We need the last wheel in the gear train of a piston-pump paint sprayer, 1,200 a year. It meshes with a 13-tooth pinion of module 2, profile shift +0.3, whose teeth are 28 mm long and whose axis is 80 mm away. It sits on a crankshaft seat 28.04 mm in diameter and 24 mm long, with an 8 × 7 × 20 mm key sunk 4 mm, and an identical wheel turns beside it 143 mm away, centre to centre. It passes about 179 N m at 140 rpm, in grease, with the load rising and falling twice a turn, for 2,000 hours.

At module 2, an 80 mm centre distance means 80 teeth in the pair, so this wheel has 67. A shift of −0.3 answers the pinion's +0.3. The tips then measure 136.8 mm, which leaves 6 mm to the neighbouring wheel.

The tooth force is 179 N m / 67 mm = 2.7 kN. Over the full 24 mm of the seat that is 111 N per mm of face. Case-hardened 16MnCr5 suits this for long life: turned, broached and hobbed, hardened, then ground in the bore.

On the key alone the torque would be 12.8 kN on 3 × 12 mm, or 355 MPa. So the bore is ground to 28 mm for a 0.04 mm press on the seat, which shares the torque with the key.

Six 22 mm holes on a 41 mm radius take out 0.43 kg. They leave about 12 mm under the teeth and 19 mm between holes, and the keyway points between two of them.

CAD program (FreeCAD, mm):

```python
"""Crank gear."""

import FreeCAD as App
import Part
from FreeCAD import Vector
from math import acos, cos, degrees, pi, radians, sin, tan

SECOND = (2, 13, 67)
SHIFT = 0.3
BACKLASH = 0.1
GEAR_FACE = 24
GEAR_SEAT = 28
GEAR_KEY = (8, 7, 20, 4)


def polar(r, angle):
    return Vector(r * cos(radians(angle)), r * sin(radians(angle)), 0)


GEAR_HOLES = [polar(41, 30 + 60 * k) for k in range(6)]


def spline(points):
    curve = Part.BSplineCurve()
    curve.interpolate(points)
    return curve.toShape()


def gear(module, teeth, shift=0, backlash=BACKLASH):
    """A 20 degree involute outline with a tooth on +X."""
    pitch, pressure = module * teeth / 2, radians(20)
    base, root, tip = pitch * cos(pressure), pitch - module * (1.25 - shift), pitch + module * (1 + shift)

    def half(r):
        roll = acos(base / r)
        return degrees((pi / 2 + 2 * shift * tan(pressure) - backlash / module) / teeth + tan(pressure) - pressure - tan(roll) + roll)

    step = 360 / teeth
    radii = [root + (tip - root) * f for f in (0, 0.1, 0.3, 0.6, 1)]
    edges = []
    for a in (k * step for k in range(teeth)):
        rising = [polar(r, a - half(r)) for r in radii]
        falling = [polar(r, a + half(r)) for r in reversed(radii)]
        edges += [
            spline(rising),
            Part.Arc(rising[-1], polar(tip, a), falling[0]).toShape(),
            spline(falling),
            Part.Arc(falling[-1], polar(root, a + step / 2), polar(root, a + step - half(root))).toShape(),
        ]
    return Part.Wire(edges)


def keyway_top(seat, key):
    return seat / 2 + key[1] - key[3] + 0.3


top = keyway_top(GEAR_SEAT, GEAR_KEY)

wheel = Part.Face(gear(SECOND[0], SECOND[2], -SHIFT)).extrude(Vector(0, 0, GEAR_FACE))
wheel = wheel.cut(Part.makeCylinder(GEAR_SEAT / 2, GEAR_FACE + 2, Vector(0, 0, -1)))
wheel = wheel.cut(Part.makeBox(top, GEAR_KEY[0], GEAR_FACE + 2, Vector(0, -GEAR_KEY[0] / 2, -1)))
for p in GEAR_HOLES:
    wheel = wheel.cut(Part.makeCylinder(22 / 2, GEAR_FACE + 2, p - Vector(0, 0, 1)))

result = wheel
Part.show(result)
```
